A turbomolecular pump needs a vacuum-tight shell round its stator stack, between base and inlet flange. Heights are in mm from the shell's lower face.
- Stack: rings 147 across, from 7.7 upward. Vent gas must spread round them.
- Base: 172 across, ending 0.8 below the shell. Its 147.92 spigot carries a 3 mm O-ring at height 4.2. Six M5 screws on a 160 circle rise 10.2 past the lower face and pull the shell down.
- Inlet flange: 157 outside, 148 bore, starting at 95.2, with a locating recess 153.5 × 1.5 underneath.
- Vent stub: axis at 34.2, in line with one screw; 9.95 spigot, 18 foot seated 85.4 from the pump's axis.
- Under 10⁻⁹ mbar after a 100 °C bake; no rubber toward the chamber; some gas is corrosive.
- One atmosphere outside. The rotor within stores 23 kJ.
- Yearly need: 1,000.

No rubber may face the chamber, so flange and vent stub are welded on, and the only O-ring works at the lower end. Stainless 304 welds well and stands the bake and most corrosive gas. The housing is turned from thick tube, drilled, tapped and welded, then its bore is finished.

- **Barrel:** 157 mm outside and 148 inside. Where it is relieved for the upper weld, 3.5 mm of wall remains, which one atmosphere stresses by 0.101 × 78.5/3.5 = 2.3 MPa. The bore leaves 0.5 mm round the rings for vent gas.
- **Collar:** 172 mm across, which gives 12 mm of wall for the M5 threads. At 44 mm high it holds the whole of the vent's 19 mm spot face.
- **Reliefs:** the bore opens to 150 mm at both welds, so the beads stay clear of the rings.
- **Ends:** a 2 mm cone leads the O-ring in; a 1.5 mm tongue on top locates the flange.

It is not shown that this wall contains a burst rotor. That needs a test.

CAD program (CadQuery, mm):

```python
"""Housing. Collar and barrel, with the vent on +x."""

import cadquery as cq

EDGE = 0.4  # broken edges
WIDE_PLAY = 0.08
LEAD_IN_W, LEAD_IN_H = 0.9, 2  # of a bore that takes an O-ring
BASE_Z = 48
BASE_H = 55
SEAM = 0.8  # the housing clamps the stator stack and stops short of the base
HOUSING_Z = BASE_Z + BASE_H + SEAM
WELD_Z = 199  # seam of inlet flange and barrel
BODY_D = 172
BARREL_D = 157
COLLAR_H, COLLAR_RISE, COLLAR_BLEND = 44, 2, 2
HOUSING_BORE = 148
WELD_STEP_D, WELD_STEP_H = 153.5, 1.5  # locates the flange for welding
WELD_EDGE = 0.2
RELIEF_D, SEAM_RELIEF_W, VENT_RELIEF_W = 150, 10, 16  # keep the two inside welds out of the bore
BODY_BOLTS = (160, 6, 30)  # circle, count, first angle
VENT_ANGLE, VENT_Z, VENT_SEAT_R, VENT_SPOT_D = 210, 138, 85.4, 19  # KF10
VENT_SPIGOT_D = 10
TAP_D, TAP_DEPTH, TAP_CORE, TAP_DRILLED = 5, 12, 4.2, 15


def ramped(d, root, z, width):
    """Corners of a shallow groove in a bore, centred on z, with a ramp at each side, from the top down."""
    return [(d / 2, z + width / 2 + LEAD_IN_H), (root / 2, z + width / 2), (root / 2, z - width / 2), (d / 2, z - width / 2 - LEAD_IN_H)]


top, bore, step = WELD_Z - HOUSING_Z, HOUSING_BORE / 2, (WELD_STEP_D - WIDE_PLAY) / 2
seam = top + WELD_STEP_H
relief = seam - SEAM_RELIEF_W / 2

section = [
    (bore, LEAD_IN_H),
    (bore + LEAD_IN_W, 0),
    (BODY_D / 2 - EDGE, 0),
    (BODY_D / 2, EDGE),
    (BODY_D / 2, COLLAR_H),
    (BARREL_D / 2, COLLAR_H + COLLAR_RISE),
    (BARREL_D / 2, top - WELD_EDGE),
    (BARREL_D / 2 - WELD_EDGE, top),
    (step, top),
    (step, seam - WELD_EDGE),
    (step - WELD_EDGE, seam),
    (RELIEF_D / 2, seam),
    (RELIEF_D / 2, relief),
    (bore, relief - LEAD_IN_H),
    *ramped(HOUSING_BORE, RELIEF_D, VENT_Z - HOUSING_Z, VENT_RELIEF_W),
]
housing = (
    cq.Workplane("XZ")
    .polyline(section)
    .close()
    .revolve(360, (0, 0), (0, 1))
    .edges(cq.selectors.NearestToPointSelector((0, 0, COLLAR_H + COLLAR_RISE)))
    .fillet(COLLAR_BLEND)
)

# tapped holes, up from the bottom face
bolt_circle, count, first = BODY_BOLTS
places = cq.Workplane("XY").polarArray(bolt_circle / 2, first - VENT_ANGLE, 360, count)
housing = housing.cut(places.circle(TAP_CORE / 2).extrude(TAP_DRILLED))
housing = housing.cut(places.circle(TAP_D / 2).extrude(TAP_DEPTH))

# vent: spot face and spigot hole
vent_seat = cq.Workplane("YZ", origin=(VENT_SEAT_R, 0, VENT_Z - HOUSING_Z))
housing = housing.cut(vent_seat.circle(VENT_SPOT_D / 2).extrude(20))
housing = housing.cut(vent_seat.circle(VENT_SPIGOT_D / 2).extrude(-15))

result = housing
```
